- Secures a soft air hose on a barbed spout; tightened with the fingers.
- Datum: start of the spout's thread, positive towards the barb's tip.
- Spout: M8×0.75 male thread from 0 to 4 mm; 4.6 mm root to 8 mm; a 5.4 mm crest there, tapering to 3.9 mm at 12 mm. A 9 mm boss stands 2 mm behind the thread's start.
- Hose: polyurethane, 6 mm outside, 4 mm inside, pushed on up to the thread. This part is already threaded over it.
- Pressure 5.5 bar: on the barb's crest it pushes the hose off with 0.55 MPa × 23 mm² = 13 N.
- Held in the hand near glue, indoors; 4,000 a year.

Stretched over the 5.4 mm crest, the hose swells to √(5.4² + 6² − 4²) = 7.0 mm. The nut should pass that freely, then pinch it at the crest.

Its bore is therefore 7.1 mm or more up to 7.5 mm depth and closes to 6.7 mm at the crest. That leaves 0.65 mm for the hose wall. From there it tapers to 6.1 mm at the same angle as the barb, so a pull on the hose wedges it tighter. The 6.1 mm end slides over the free hose.

Acetal makes a smooth, tough small thread. The nut is injection moulded, with an unscrewing core for the M8×0.75 thread. The wall outside the thread is about 1 mm.

The nut is 10 mm long. Six ribs, 8 mm long, give the fingers grip and bring it to 11.2 mm across. The outside tapers towards the hose end, away from the parting line at the mouth.

The model, in CadQuery:

```python
"""Hose nut."""

import cadquery as cq

NUT_THREAD = 8
NUT_AT = 13
NUT_GRIP = 4
NUT_H = 10
BARB_D = 5.4
BARB_TIP = 3.9
BARB_CONE = 4
BARB_L = 8
BARB_END, NUT_BORE, HOSE_PINCH = NUT_AT + NUT_GRIP + BARB_L, 6.1, 0.65


def turned(*corners):
    """A half section of (diameter, z) corners, revolved about Z."""
    return (
        cq.Workplane("XZ")
        .polyline([(d / 2, z) for d, z in corners])
        .close()
        .revolve(360, (0, 0, 0), (0, 1, 0))
    )


crest, pinch = BARB_END - BARB_CONE - NUT_AT, BARB_D + 2 * HOSE_PINCH
cone = BARB_CONE * (pinch - NUT_BORE) / (BARB_D - BARB_TIP)

ribs = (
    cq.Workplane("XY")
    .polarArray(4.8, 0, 360, 6)
    .rect(1.6, 1.8)
    .extrude(NUT_H - 2, taper=1)
)
thread = cq.Workplane("XY").circle(NUT_THREAD / 2).extrude(NUT_GRIP + 1.5)
bore = turned(
    (0, 0),
    (pinch + 0.6, 0),
    (pinch + 0.4, crest - 0.5),
    (pinch, crest),
    (NUT_BORE, crest + cone),
    (NUT_BORE, NUT_H),
    (0, NUT_H),
)  # its cone wedges the hose onto the barb's

result = (
    turned((0, 0), (10.2, 0), (9.6, NUT_H), (0, NUT_H))
    .union(ribs)
    .cut(thread)
    .cut(bore)
)
```
